A robot's welding torch has a neck that plugs into the torch body, and users change it often. We need the clamp that locks the two together.

Take the body's front end as datum, on the torch axis. Behind it lies the body's round nose, 18 mm in diameter and 13 mm long. Ahead of it comes the neck's brass jacket, 15 mm in diameter and straight for 32 mm. A key inside the body already sets the neck's angle, and a long socket takes the bending. The clamp has to stop the neck from creeping out: wire burnt fast to the tip can pull it with about 160 N.

The two diameters vary separately, so each must be gripped firmly. The neck runs hot, and spatter flies. The fitter works from one side with a hexagon key. 1,500 a year.

Two diameters that vary separately need two grips, yet one piece is easier to handle. So this is a single block whose lower half is split crosswise into two pairs of ears.

It is sawn from flat copper bar, 26 × 24 × 30 mm. Copper carries heat away from the neck and is soft enough not to bite into the brass. The bore is reamed to 15 mm right through, and opened to 18 mm for 13.5 mm from the rear.

A 3 mm slit along the underside opens the bore. A second one, across it at mid-length, lets each pair of ears close alone. Each has an M4 screw, both driven from the same side. The screw passes freely through one ear and is threaded into the other.

At 2 kN of tension a screw presses the jacket from both sides. With a friction of 0.15 that holds 2 × 2,000 × 0.15 = 600 N, against the 160 N of a stuck wire.

The part in build123d (millimetres):

```python
"""Neck clamp. X runs forward along the torch axis and Z points up; the body's front end is at X = 326 (NECK_START)."""

import math
from typing import NamedTuple
from build123d import *

FORE, LEFT, UP = Vector(1, 0, 0), Vector(0, 1, 0), Vector(0, 0, 1)
AFT, RIGHT, DOWN = -FORE, -LEFT, -UP
WAYS = {"x": FORE, "y": LEFT, "z": UP}
STOCK = 2  # on machined faces of castings
LEAD_IN = 0.5
PITCH = {3: 0.5, 4: 0.7, 5: 0.8, 6: 1, 8: 1.25, 10: 1.5, 12: 1.75, 16: 2}
CLEAR = {3: 3.4, 4: 4.5, 5: 5.5, 6: 6.6, 8: 9, 10: 11, 12: 13.5, 16: 18}
NECK_D = 15
NECK_START = 326
NOSE_D = 18


def plane(at, way):
    """The plane through a point that looks along way."""
    across = LEFT if abs(way.X) > 0.99 else (FORE - way * way.X).normalized()
    return Plane(at, x_dir=across, z_dir=way)


def put(at, way, turn=0):
    """The place of a piece whose Z points along way."""
    return plane(at, way).location * Rot(0, 0, turn)


def shifted(spots, by):
    return [Vector(p) + by for p in spots]


def outline(*corners):
    """A face through corners (x, y) or (x, y, fillet radius)."""
    points, arcs = [Vector(*c[:2]) for c in corners], []
    for k, (corner, p) in enumerate(zip(corners, points)):
        if len(corner) < 3 or not corner[2]:
            arcs.append((p, None, p))
            continue
        a, b = (points[k - 1] - p).normalized(), (points[(k + 1) % len(points)] - p).normalized()
        half = math.acos(a.dot(b)) / 2
        leg = corner[2] / math.tan(half)
        arcs.append((p + a * leg, p + (a + b).normalized() * corner[2] * (1 / math.sin(half) - 1), p + b * leg))
    return closed(arcs)


def closed(arcs):
    """A face from arcs (start, middle, end), with lines between them."""
    edges = []
    for (start, middle, end), following in zip(arcs, arcs[1:] + arcs[:1]):
        if middle is not None:
            edges.append(Edge.make_three_point_arc(start, middle, end))
        if (following[0] - end).length > 1e-6:
            edges.append(Edge.make_line(end, following[0]))
    return Face(Wire(edges))


def oblong(x0, x1, y0, y1, r=0):
    return outline((x0, y0, r), (x1, y0, r), (x1, y1, r), (x0, y1, r))


def across(axis, at):
    """Sketch planes: across x it is (Y, Z), across y (X, Z), across z (X, Y)."""
    return {"x": Plane.YZ.offset(at), "y": Plane.XZ.offset(-at), "z": Plane.XY.offset(at)}[axis]


def prism(sketch, axis, start, end):
    return extrude(across(axis, start) * sketch, end - start, dir=WAYS[axis], mode=Mode.PRIVATE).solid()


def rimmed(body, axis, edge):
    rims = body.edges().group_by(Axis((0, 0, 0), WAYS[axis]))
    return body.fillet(edge, rims[0] + rims[-1]) if edge else body


def pad(sketch, axis, start, end, mode=Mode.ADD, edge=0):
    """Extrudes a sketch along an axis; edge rounds the rims of both ends."""
    add(rimmed(prism(sketch, axis, start, end), axis, edge), mode=mode)


class Cut(NamedTuple):
    """A machined feature: its mouths are the spots, and way points out of the metal."""
    kind: str
    way: Vector
    spots: list
    d: float
    depth: float
    size: tuple = ()
    pitch: float = 0
    lead: float = 0


def drill(way, spots, d, depth):
    return Cut("drill", way, spots, d, depth)


def ream(way, spots, d, depth):
    return Cut("ream", way, spots, d, depth)


def tap(way, spots, d, depth, pitch=0):
    return Cut("tap", way, spots, d, depth, pitch=pitch or PITCH[d])


def seat(way, spot, d, depth, lead=LEAD_IN):
    """An H7 bore with a lead-in."""
    return Cut("seat", way, [spot], d, depth, lead=lead)


def flat(way, spots, length, width, r, rise=STOCK + 1):
    """A milled face or slot with its floor at the spots."""
    return Cut("flat", way, shifted(spots, way * rise), 2 * r, rise, (length, width))


def pilot_hole(feature):
    """Diameter and full depth of the drill that goes first."""
    if feature.kind == "tap":
        return round(feature.d - feature.pitch, 2), feature.depth + 2 * feature.pitch
    return (feature.d - 0.2, feature.depth + 1) if feature.kind == "ream" else (feature.d, feature.depth)


def machine(features):
    """Takes a list of machined features out of the part in hand."""
    tools = []
    for f in features:
        r = f.d / 2
        if f.kind == "flat":
            tool = Solid.extrude(oblong(-f.size[0] / 2, f.size[0] / 2, -f.size[1] / 2, f.size[1] / 2, r), DOWN * f.depth)
        elif f.kind == "spigot":
            tool = Solid.revolve(Plane.XZ * oblong(r, f.size[0] / 2, -f.depth, 0), 360, Axis.Z)
        else:
            profile = [(0, 0), *([(r + f.lead, 0), (r, -f.lead)] if f.lead else [(r, 0)]), (r, -f.depth)]
            d, depth = pilot_hole(f)
            if f.kind in ("tap", "ream"):
                profile += [(d / 2, -f.depth), (d / 2, -depth)]
            point = d / 2 * math.tan(math.radians(20)) if f.kind in ("drill", "tap", "ream") else 0
            tool = Solid.revolve(Plane.XZ * outline(*profile, (0, -depth - point)), 360, Axis.Z)
        tools += [put(p, f.way) * tool for p in f.spots]
    add(tools, mode=Mode.SUBTRACT)


def on_side(y, points):
    return [Vector(x, y, z) for x, z in points]


NECK_CLAMP_BOX = ((NECK_START - 13, -12, -18), (NECK_START + 13, 12, 12))
NECK_SCREWS = on_side(-12, [(NECK_START - 7, -13), (NECK_START + 7, -13)])
NECK_CLAMP_CUTS = [ream(AFT, [(NECK_START - 13, 0, 0)], NECK_D, 27), seat(AFT, (NECK_START - 13, 0, 0), NOSE_D, 13.5, 0), drill(RIGHT, NECK_SCREWS, CLEAR[4], 12),
                   tap(RIGHT, shifted(NECK_SCREWS, LEFT * 12), 4, 13.5), flat(DOWN, [(NECK_START, 0, -7)], 34, 3, 1.5, 11), flat(DOWN, [(NECK_START, 0, -4)], 3, 32, 1.5, 14)]

(x0, y0, z0), (x1, y1, z1) = NECK_CLAMP_BOX
with BuildPart() as part:
    pad(oblong(y0, y1, z0, z1), "x", x0, x1)
    machine(NECK_CLAMP_CUTS)

result = part.part
```
